A servo motor has to be carried on the end of a linear axis, in line with the drive screw, by a part that fills the 10 mm between the motor's flange and the bearing housing. Taking the shaft axis as datum, the motor has a 40 mm square flange, a 30 mm pilot 2.5 long and four M4 screws on a 46 mm circle at 45°. The housing offers a coaxial spigot of 29.97 mm, 4 long. The frame's end is 54 wide and has M3 threads 13 below the axis at 23 either side, and 29 below at 17 either side. The machine's mounting plane is 33.5 below and must not be touched. Someone may lean on the motor's rear, 100 mm behind its flange's face, with 200 N. We need 500 a year.

Alignment decides this part. One 30 H7 bore runs right through, and both the motor's pilot and the housing's spigot sit in it, so no second bore can add an error. They take 2.5 and 4 mm of the 10 mm thickness and don't meet.

I mill it from 6061-T6, with the bore and all holes cut from the motor's side, then face it to thickness. The motor's four M4 threads go right through.

The frame screws sit in counterbores 4 mm deep, which sink their 3 mm heads below the motor's face and just outside its 40 mm square. With 200 N on the motor's rear, the moment at the frame is 200 x 110 = 22,000 N mm. Tilting about the lower edge of the plate's flat face, 0.8 mm above the mounting plane, with the lower pair sharing by height, that puts 22,000 x 19.7 / (2 x (19.7² + 3.7²)) = about 540 N on each upper M3, which is light work. The plate ends 0.3 mm above the mounting plane, so only the frame touches the machine.

The part in CadQuery (millimetres):

```python
"""Motor plate. x runs from the motor's face toward the housing; z = 0 is the machine's mounting plane, 33.5 below the shaft axis."""

import cadquery as cq

BODY_W = 54
AXIS_Z = 33.5  # motor and screw
PLATE_T = 10
MOTOR_PLATE_H = 57
PLATE_CORNER = 1
PLATE_CLEAR = 0.3  # the plate ends above the mounting plane
EDGE = 0.5
HALF_W = BODY_W / 2
CLEARANCE = {2: 2.4, 3: 3.4, 4: 4.5}
COUNTERBORE = {2: 4.2, 3: 6, 4: 7.5}
END_SCREW_Y, END_SCREW_Z = 23, 20.5  # upper pair of the frame screws
LOW_SCREW_Y, LOW_SCREW_Z = 17, 4.5  # lower pair
NEAR_SCREWS = [(side * y, z) for y, z in ((END_SCREW_Y, END_SCREW_Z), (LOW_SCREW_Y, LOW_SCREW_Z)) for side in (-1, 1)]
END_SCREW_SEAT = 6  # plate left under their heads
MOTOR_PCD = 46  # four M4
PILOT_D = 30


def mirrored(half):
    """A whole outline from its right half."""
    return half + [(-a, b) for a, b in reversed(half)]


def plate_outline(height):
    """The plate's outline (y, z), up to a height above the mounting plane."""
    return mirrored([(HALF_W - PLATE_CORNER, PLATE_CLEAR), (HALF_W, PLATE_CLEAR + PLATE_CORNER),
                     (HALF_W, height - PLATE_CORNER), (HALF_W - PLATE_CORNER, height)])


plate = (
    cq.Workplane("YZ")
    .polyline(plate_outline(MOTOR_PLATE_H)).close()
    .moveTo(0, AXIS_Z).circle(PILOT_D / 2)  # 30 H7 for the motor's pilot and the housing's spigot
    .extrude(PLATE_T)
    .faces("<X or >X").edges().chamfer(EDGE)
)
plate = (
    plate.copyWorkplane(cq.Workplane("ZY", origin=(0, 0, AXIS_Z)))
    .polarArray(MOTOR_PCD / 2, 45, 360, 4)
    .hole(4)
)
plate = (
    plate.copyWorkplane(cq.Workplane("ZY"))
    .pushPoints([(z, y) for y, z in NEAR_SCREWS])
    .cboreHole(CLEARANCE[3], COUNTERBORE[3], PLATE_T - END_SCREW_SEAT)
)

result = plate
```
